- Joins a crank arm to the fork of a switch's operating rod. The fork turns about 70° on it at each of 8,000 operations.
- All distances run outward from the arm's inner face.
- Arm: steel, 0 to 5 mm, with an 8 mm hole. The pin must stay fixed in it.
- Fork: two 2 mm legs with 8.2 mm holes, at 5.5 to 7.5 mm and 19.5 to 21.5 mm. A loose spacer with an 8.4 mm bore lies between them.
- The fork must come off for service by removing a standard 7 mm E-clip, 0.9 mm thick.
- Load: 960 N across the pin, shared by the legs, when the handle is forced against welded contacts.
- Room behind the arm: 14 mm diameter, 5 mm deep.
- Dry indoor air. 20,000 a year.

Fixed at one end and loaded beyond the arm, the pin works as a short cantilever. At 20,000 a year it is cold headed from C10C wire and zinc plated.

- **Shank:** 7.9 mm, which turns freely in the fork's 8.2 mm holes. The load's centre lies 8.5 mm from the arm's face, so bending is 960 x 8.5 = 8.2 N·m, or 8,160 / 48.4 = 169 MPa.
- **Neck:** the first 5 mm is knurled to 8.1 mm and pressed into the arm's 8 mm hole, so the fork turns on the pin and the pin does not turn in the arm.
- **Head:** 12 mm across and 2.5 mm high, behind the arm. It stops the pin from being drawn out toward the fork.
- **Clip groove:** 7 mm in diameter and 0.95 mm wide, starting at 21.8 mm. That leaves the fork 0.8 mm of play between arm and clip. The groove lies beyond the outer leg, so its smaller section carries no bending.

The model, in CadQuery:

```python
"""Crank pin. Its knurled neck is pressed into the arm"""

import cadquery as cq

PLAY, RUNNING = 0.2, 0.3
LINK_X = 97
ARM_T = 5
CRANK_PIN_D = 8
FORK_W = 16
ARM_X = LINK_X - FORK_W / 2 - 0.5 - ARM_T
CRANK_PIN_SIZE = (CRANK_PIN_D - PLAY / 2, 12, LINK_X + FORK_W / 2 + RUNNING - ARM_X, 7, 0.95)
HEAD_H, PIN_TAIL, KNURL_D = 2.5, 3, CRANK_PIN_D + 0.1


def headed_pin(shank, head, grip, groove, width):
    pin = (
        cq.Workplane("XY")
        .circle(head / 2)
        .extrude(-HEAD_H)
        .union(cq.Workplane("XY").circle(shank / 2).extrude(grip + PIN_TAIL))
        .faces("<Z or >Z")
        .edges()
        .chamfer(0.5)
    )
    ring = (
        cq.Workplane("XY")
        .workplane(offset=grip)
        .circle(shank)
        .circle(groove / 2)
        .extrude(width)
    )
    return pin.cut(ring)


knurl = cq.Workplane("XY").circle(KNURL_D / 2).extrude(ARM_T)

result = headed_pin(*CRANK_PIN_SIZE).union(knurl)
```
